- **Job:** removable skin round a robot's front right corner. 300 a year.
- **Datum:** S is the distance from the outer side face, F from the outer front face, H the height above the floor plate.
- **Outline:** the plate's corner has a radius of 55. The skin runs back to a cross wall at F 133 and inward to the nose at S 198. The deck's underside is at H 137.
- **Floor plate threads, M4:** S 108 and 168 at F 15; S 15 at F 106. A driver comes only from above.
- **Scanner:** axis at S 32, F 46; it looks out at H 42, needs 20 of height, and must see back along the side.
- **Light strip,** 12 high at H 122: from F 113 round to S 148.
- **Safety edge, M4 from inside,** H 11: S 73 and 153; F 108. Lead at F 83, H 15.
- **Button,** 22 mm: S 128, H 84.

The cover carries no load but a bump on its edge, so 2 mm DC01 is enough, and it bends without cracking. It is cut flat with all its openings, its feet are folded, and the corner is rolled last.

Two feet turn inward on the floor plate, 90 wide at the front and 40 at the side. They take the three screws from above, so the cover comes off once the deck is away. The wall stops 0.5 under the deck and 0.5 short of its neighbours.

The scanner's slot nearly cuts the cover in two. It has to run far back for the view along the side, so I leave only a 6 wide post at that end. The 49 of sheet left at the front end holds upper and lower halves together. The light's slot is closed at both ends and ends 0.3 beyond the strip. The button gets a 22.3 hole.

The part in OpenSCAD (millimetres):

```openscad
// Right corner cover, in the robot's coordinates: x = 533 - S, y = 598 - F, z = 28 + H.

$fn = 180;
eps = 0.01;

M4_CLEARANCE = 4.5;
SEAM = 0.5;  // gap between covers
HALF_WIDTH = 533;
END = 598;
DECK = 170;
DECK_T = 5;
FLOOR = 20;
FLOOR_T = 8;
WALL_T = 5;
WALL_TOP = DECK - DECK_T;
FLOOR_TOP = FLOOR + FLOOR_T;
FRONT_R = 55;
SLOT_END = 460;
NOSE_ROOT = 335;
BOX_BACK = SLOT_END + WALL_T;
COVER_T = 2;
TAB = 24;
TAB_HOLE = 15;
CORNER_TABS = [[350, 440], [472, 512]];
BUMPER_Z = 39;
// the slots run on to a narrow post at each cover's end, so that the scanners see along the waisted sides
SCAN_Z = 70;
SCAN_SLOT = 20;
SCAN_POST = 6;
GLOW_Z = 150;
GLOW_H = 12;
GLOW_BACK = 485;
GLOW_SIDE = 385;
PANEL_HOLE = 22.3;
LEAD_HOLE = 6;
CORNER_BUTTON = [405, 112];

CORNER_TAB_HOLES = [
    [CORNER_TABS[0][0] + TAB_HOLE, END - TAB_HOLE],
    [CORNER_TABS[0][1] - TAB_HOLE, END - TAB_HOLE],
    [HALF_WIDTH - TAB_HOLE, (CORNER_TABS[1][0] + CORNER_TABS[1][1]) / 2]
];

// A rectangle that reaches back from the origin, with its corner there rounded.
module rounded(x, y, r) {
    polygon([
        [-x, -y],
        [0, -y],
        for (i = [0 : $fn / 4])
            let (a = i * 360 / $fn) [r * (cos(a) - 1), r * (sin(a) - 1)],
        [-x, 0]
    ]);
}

// The section of a bent sheet, with its outer corner at the origin.
module band(x, y, r, thickness) {
    difference() {
        rounded(x, y, r);
        translate([-thickness, -thickness]) rounded(x, y, r - thickness);
    }
}

// Section of a cover's foot, bent in from the skin.
module tab() {
    mirror([0, 1]) band(TAB, 2 * COVER_T + 1, 2 * COVER_T, COVER_T);
}

// A plain hole through the sheet, against its z.
module hole(d) {
    translate([0, 0, -COVER_T - eps]) cylinder(d = d, h = COVER_T + 2 * eps);
}

module fore_hole(x, z, d) {
    translate([x, END, z]) rotate([-90, 0, 0]) hole(d);
}

module right_hole(y, z, d) {
    translate([HALF_WIDTH, y, z]) rotate([0, 90, 0]) hole(d);
}

// A slot around the corner, from y on the right to the glow's end at the front.
module slot(y, z, height) {
    x = GLOW_SIDE - 0.3;
    translate([x, y, z - height / 2])
        cube([HALF_WIDTH - x + eps, END - y + eps, height]);
}

// A bent wall that stands on tabs, which are screwed down from above, and ends just under the deck.
module make_cover() {
    foot = FLOOR_TOP + 2 * COVER_T;
    difference() {
        union() {
            translate([HALF_WIDTH, END, foot])
                linear_extrude(WALL_TOP - SEAM - foot)
                    band(HALF_WIDTH - NOSE_ROOT - SEAM, END - BOX_BACK - SEAM, FRONT_R, COVER_T);
            translate([CORNER_TABS[0][0], END, FLOOR_TOP])
                rotate([90, 0, 90])
                    linear_extrude(CORNER_TABS[0][1] - CORNER_TABS[0][0]) tab();
            translate([HALF_WIDTH, CORNER_TABS[1][1], FLOOR_TOP])
                rotate([90, 0, 0])
                    linear_extrude(CORNER_TABS[1][1] - CORNER_TABS[1][0]) tab();
        }
        for (p = CORNER_TAB_HOLES)
            translate([p[0], p[1], FLOOR_TOP + COVER_T]) hole(M4_CLEARANCE);
    }
}

difference() {
    make_cover();
    slot(BOX_BACK + SEAM + SCAN_POST, SCAN_Z, SCAN_SLOT);
    slot(GLOW_BACK - 0.3, GLOW_Z, GLOW_H);
    fore_hole(CORNER_BUTTON[0], CORNER_BUTTON[1], PANEL_HOLE);
    for (x = [380, 460]) fore_hole(x, BUMPER_Z, M4_CLEARANCE);
    right_hole(490, BUMPER_Z, M4_CLEARANCE);
    right_hole(515, BUMPER_Z + 4, LEAD_HOLE);
}
```
